- Swings between the prongs of a welding robot's forearm and carries the tool's twist gearing. Datum: bend axis, middle plane; the tool points forward.
- Near side: hub with 42 pilot, six M3 on a 48.5 circle, 3 mm dowel; the prong's wall is 52 from the middle.
- Far side: hub with 44 pilot, eight M3 on a 53.5 circle; wall at 28.
- Twist axis 30 above the bend axis. Gear housing joins 135 ahead: six M4 on an 86 circle, two 4 mm dowels at radius 43.
- A layshaft, parallel and 33.3 to the near side at the bend axis's height, drives a 77.9 mm gear on the twist axis at 44.8 centres. Bearings 8×16×5 and 10×19×5 begin 24 and 116 ahead. A bevel pair meets at its rear.
- A 20 mm torch cable passes through the middle. Its plastic retainer is pressed into a 58 bore on the twist axis, with its rim seated 119 ahead.
- To find the bend axis's zero, a 4 mm pin goes through the near prong into the near cheek, 49 ahead at the bend axis's height.
- Peak 43 N m about the bend axis.
- Fumes, spatter; 900 a year.

The cable wants the middle, so the body is a round head on two cheeks with 30 free between their bosses. The near cheek is thick and holds the layshaft. The far one holds no gearing and takes the bend torque: at 8 × 56 its modulus is 4,180 mm³, so 43 N m gives 10 MPa.

A356 keeps the arm's end light. Sand casting with a core between the cheeks makes a shape that milling from solid would mostly turn into chips.

Gears decide the machining. The layshaft's seats and the dowels hold a position of 0.025, as they set the 44.8 centres. The near bore of 42 goes right through its cheek, so both hub seats are bored in one line. It also makes room for the bevel pair, and a cap shuts it inside.

The trunnion faces end 50 and 26 from the middle, 2 clear of the prongs. The head follows a radius of 47, with a lobe over the pinion.

The model, in CadQuery:

```python
"""Wrist body."""

import math
import cadquery as cq

TWIST_Z = 30
PX = (1, 0, 0)
NX = (-1, 0, 0)
PY = (0, 1, 0)
NY = (0, -1, 0)
NZ = (0, 0, -1)


def on(point, way):
    """A plane at the point with its z along the way; its x is the link's x, or y where the way runs along x."""
    return cq.Plane(point, PY if way[0] else PX, way)


def polar(r, angle, about=(0, 0)):
    return about[0] + r * math.cos(math.radians(angle)), about[1] + r * math.sin(math.radians(angle))


def circle_of(pcd, count, start=0):
    return [polar(pcd / 2, start + 360 * k / count) for k in range(count)]


STOCK = 3
LEAD_IN = 0.5
TIGHT, SLIP = 0.008, 0.008  # of a bearing on its journal, or in its seat: a deep groove bearing has one ring tight, and one that slips
PITCH = {3: 0.5, 4: 0.7}
MODULE = 0.8
SPUR_TEETH = (16, 96)
ZERO_PIN, ZERO_DEPTH = 4, 6
WRIST_R = 47
WRIST_BACK = 110
WRIST_SEAM = 135
LOBE_R = 14
CHEEK_NEAR, CHEEK_INSIDE, CHEEK_FAR = 50, 13, 26
B_ZERO = 49
PINION_Y = -math.sqrt((MODULE * sum(SPUR_TEETH) / 2) ** 2 - TWIST_Z ** 2)
TWIST_HUB_SCREWS = circle_of(48.5, 6, 30)
BEND_HUB_SCREWS = circle_of(53.5, 8, 20)
HUB_DOWEL = circle_of(48.5, 1, 60)
HOUSING_SCREWS, HOUSING_DOWELS = circle_of(86, 6, 12), [polar(43, 102), polar(43, -18)]
GEAR_PORT = on((128, WRIST_R - 1, TWIST_Z), PY)
BEVEL_PORT = on((-29, PINION_Y, 0), NX)  # for grease too, and the way to the layshaft's rear bearing and screw
NEAR_CHEEK = [(0, -28, 28, -49, -15, 7), (45, -20, 24, -48, -16, 9), (85, -14, 29, -47, -20, 10), (118, -11, 40, -45, -21, 10)]
FAR_CHEEK = [(0, -30, 30, 17.5, 25.5, 2.5), (56, -20, 36, 17.5, 25.5, 2.5), (86, -6, 44, 24, 35, 3), (118, 8, 52, 29, 39, 3)]


def even(rows, count):
    """Rows at even steps, on curves that pass through the given ones and never overshoot them."""
    steps = [b[0] - a[0] for a, b in zip(rows, rows[1:])]
    rates = [[(v - u) / h for u, v in zip(a, b)] for a, b, h in zip(rows, rows[1:], steps)]
    slopes = [rates[0], *([2 * p * q / (p + q) if p * q > 0 else 0 for p, q in zip(a, b)] for a, b in zip(rates, rates[1:])), rates[-1]]
    for i in range(count):
        s, k = i * sum(steps) / (count - 1), 0
        while k < len(steps) - 1 and s > steps[k]:
            s, k = s - steps[k], k + 1
        t, h = s / steps[k], steps[k]
        yield [(1 + 2 * t) * (1 - t) ** 2 * a + t * (1 - t) ** 2 * h * p + t * t * (3 - 2 * t) * b + t * t * (t - 1) * h * q
               for a, b, p, q in zip(rows[k], rows[k + 1], slopes[k], slopes[k + 1])]


def flowing(rows, count):
    """A smooth loft along x through rounded sections."""
    sections = []
    for station, z0, z1, y0, y1, r in even(rows, count):
        u0, u1 = -z1, -z0
        m = r * (1 - math.sqrt(0.5))  # from a side to the middle of a corner's arc
        section = (
            cq.Workplane(cq.Plane((station, 0, 0), NZ, PX))
            .moveTo(u0, y0 + r)
            .threePointArc((u0 + m, y0 + m), (u0 + r, y0))
            .lineTo(u1 - r, y0)
            .threePointArc((u1 - m, y0 + m), (u1, y0 + r))
            .lineTo(u1, y1 - r)
            .threePointArc((u1 - m, y1 - m), (u1 - r, y1))
            .lineTo(u0 + r, y1)
            .threePointArc((u0 + m, y1 - m), (u0, y1 - r))
            .close()
        )
        sections.append(section.val())
    return cq.Solid.makeLoft(sections)


def drilled(place, d, depth, spots=((0, 0),)):
    return cq.Workplane(place).pushPoints(spots).circle(d / 2).extrude(-depth)


def tapped(place, d, depth, spots):
    """Blind threaded holes, with the tapping drill's extra depth."""
    pitch = PITCH[d]
    return drilled(place, d, depth, spots).union(drilled(place, d - pitch, depth + 2 * pitch, spots))


def fitted(place, d, depth):
    """A round seat with a lead-in at its mouth."""
    r = d / 2
    seat = (
        cq.Workplane("XZ")
        .polyline([(0, 0), (r + LEAD_IN, 0), (r, -LEAD_IN), (r, -depth), (0, -depth)])
        .close()
        .revolve(360, (0, 0, 0), (0, 1, 0))
    )
    return seat.val().moved(place.location)


def faced(place, d):
    """A flat inside a diameter."""
    return cq.Workplane(place).circle(d / 2).extrude(2 * STOCK)


def wrist_housing():
    """Across the twist axis: the round housing, drawn out over the pinion."""
    axis, lobe = (0, TWIST_Z), (PINION_Y, 0)
    toward = math.degrees(math.atan2(-TWIST_Z, PINION_Y))
    spread = math.degrees(math.acos((WRIST_R - LOBE_R) / math.dist(axis, lobe)))
    return (
        cq.Workplane("YZ", origin=(WRIST_BACK, 0, 0))
        .moveTo(*polar(LOBE_R, toward - spread, lobe))
        .threePointArc(polar(LOBE_R, toward, lobe), polar(LOBE_R, toward + spread, lobe))
        .lineTo(*polar(WRIST_R, toward + spread, axis))
        .threePointArc(polar(WRIST_R, toward + 180, axis), polar(WRIST_R, toward - spread, axis))
        .close()
        .extrude(WRIST_SEAM - WRIST_BACK)
        .faces("<X").edges().fillet(12)
    )


def wrist_skin():
    near = cq.Solid.makeCone(32, 31, CHEEK_NEAR + 2 - CHEEK_INSIDE, cq.Vector(0, -CHEEK_INSIDE, 0), cq.Vector(*NY))
    far = cq.Solid.makeCone(33.3, 33, CHEEK_FAR + 2 - 17, cq.Vector(0, 17, 0), cq.Vector(*PY))
    return (
        wrist_housing()
        .union(cq.Workplane(obj=flowing(NEAR_CHEEK, 8)))
        .union(cq.Workplane(obj=flowing(FAR_CHEEK, 10)))
        .union(cq.Workplane(obj=near).faces(">Y").edges().fillet(3))
        .union(cq.Workplane(obj=far).faces("<Y").edges().fillet(2))
    )


GEAR_ROOM, BEVEL_ROOM, PINION_BEARINGS = 121, 42, (24, 116)  # the rear bearing locates the layshaft, the front one floats in its seat


def t_axis(x):
    return on((x, 0, TWIST_Z), PX)


def pinion_axis(x):
    return on((x, PINION_Y, 0), PX)


SEAM = t_axis(WRIST_SEAM)
NEAR, FAR = on((0, -CHEEK_NEAR, 0), NY), on((0, CHEEK_FAR, 0), PY)

WRIST_CUTS = [
    # gear room and twist bearing
    drilled(SEAM, 79.4, WRIST_SEAM - GEAR_ROOM),
    drilled(t_axis(GEAR_ROOM), 64, 2),
    fitted(t_axis(GEAR_ROOM - 2), 58, 30),
    # layshaft
    drilled(pinion_axis(WRIST_SEAM), 21, WRIST_SEAM - GEAR_ROOM),
    fitted(pinion_axis(GEAR_ROOM), 19 + SLIP, 5.5),
    drilled(pinion_axis(PINION_BEARINGS[1]), 12, PINION_BEARINGS[1] - PINION_BEARINGS[0] - 4),
    faced(BEVEL_PORT, 52),
    drilled(BEVEL_PORT, 18.5, BEVEL_ROOM / 2 - BEVEL_PORT.origin.x),
    drilled(BEVEL_PORT, 20, 11),
    fitted(on((BEVEL_ROOM / 2, PINION_Y, 0), NX), 16 - 2 * TIGHT, PINION_BEARINGS[0] + 5 - BEVEL_ROOM / 2),
    # housing seam
    tapped(SEAM, 4, 10, HOUSING_SCREWS),
    drilled(SEAM, 4, 6, HOUSING_DOWELS),
    # near cheek
    faced(NEAR, 70),
    fitted(NEAR, BEVEL_ROOM, CHEEK_NEAR - CHEEK_INSIDE + 1),  # goes through, so that both trunnions' seats are bored in line; a cap shuts it
    tapped(NEAR, 3, 9, TWIST_HUB_SCREWS),
    drilled(NEAR, 3, 5, HUB_DOWEL),
    # far cheek
    faced(FAR, 70),
    fitted(FAR, 44, 10),
    drilled(FAR, 3, 9, BEND_HUB_SCREWS),
    # gear port and zero pin
    faced(GEAR_PORT, 11),
    drilled(GEAR_PORT, 6, 7),
    drilled(on((B_ZERO, -48.5, 0), NY), ZERO_PIN, ZERO_DEPTH),
]

piece = wrist_skin()
for tool in WRIST_CUTS:
    piece = piece.cut(tool)

result = piece
```
